Three coil springs, one inside the other, balance the arm of a robot. At the fixed end of their housing they must stay centred and never rub on each other. 800 a year, one per robot.

From the housing's flat floor, toward the springs:

- Housing bore 304 mm; the floor has a 90 mm opening.
- Outer spring: 292 mm outside, 24 mm wire. It may stand on the floor itself.
- Middle spring: 230 mm outside, 19 mm wire, up to 10 kN.
- Inner spring: 178 mm outside, 15 mm wire, up to 6.5 kN.
- The ends are ground flat. The middle and inner springs may start anywhere up to 15 mm above the floor.
- A guide sleeve, 89.94 mm outside, is already fixed in the opening; it keeps that diameter for 16 mm above the floor, then narrows.
- Dry, closed room; the force rises and falls with every arm movement.

All three springs can be centred by one stepped ring, turned from C45.

Each step is a pilot 1 mm smaller than the inside of its spring: 243, 191 and 147 mm. The outer spring stands on the housing's floor round the lowest step, so its force doesn't pass through this piece. The middle spring stands on the first shoulder, 7 mm up, and the inner one on the second, at 14 mm. Every pilot is 7 mm high, which makes the ring 21 mm in all.

The shoulders are wider than the wires that stand on them. Under the middle spring, 10 kN on the full ring of its wire is less than 1 MPa, so strength doesn't decide anything here.

The 90 mm bore slips over the guide sleeve and centres the ring on it. No screws are needed: the springs always press it to the floor.

The part in CadQuery (millimetres):

```python
"""Spring seat."""

import cadquery as cq

# wire, outer, step
OUTER_SPRING, MIDDLE_SPRING, INNER_SPRING = (24, 292, 0), (19, 230, 7), (15, 178, 14)
SPRINGS = {"Outer spring": OUTER_SPRING, "Middle spring": MIDDLE_SPRING, "Inner spring": INNER_SPRING}
RISE = 7


def bore_through(d, start, end):
    """Closes a profile from its end back to its start along a chamfered bore."""
    return [(d / 2 + 0.8, end), (d / 2, end - 0.8), (d / 2, start + 0.8), (d / 2 + 0.8, start)]


SPRING_STEPS = [(outer / 2 - wire - 0.5, step + rise) for wire, outer, step in SPRINGS.values() for rise in (0, RISE)]
SPRING_SEAT_PROFILE = [*SPRING_STEPS, *bore_through(90, 0, SPRING_STEPS[-1][1])]

result = cq.Workplane("XZ").polyline(SPRING_SEAT_PROFILE).close().revolve(360, (0, 0), (0, 1))
```
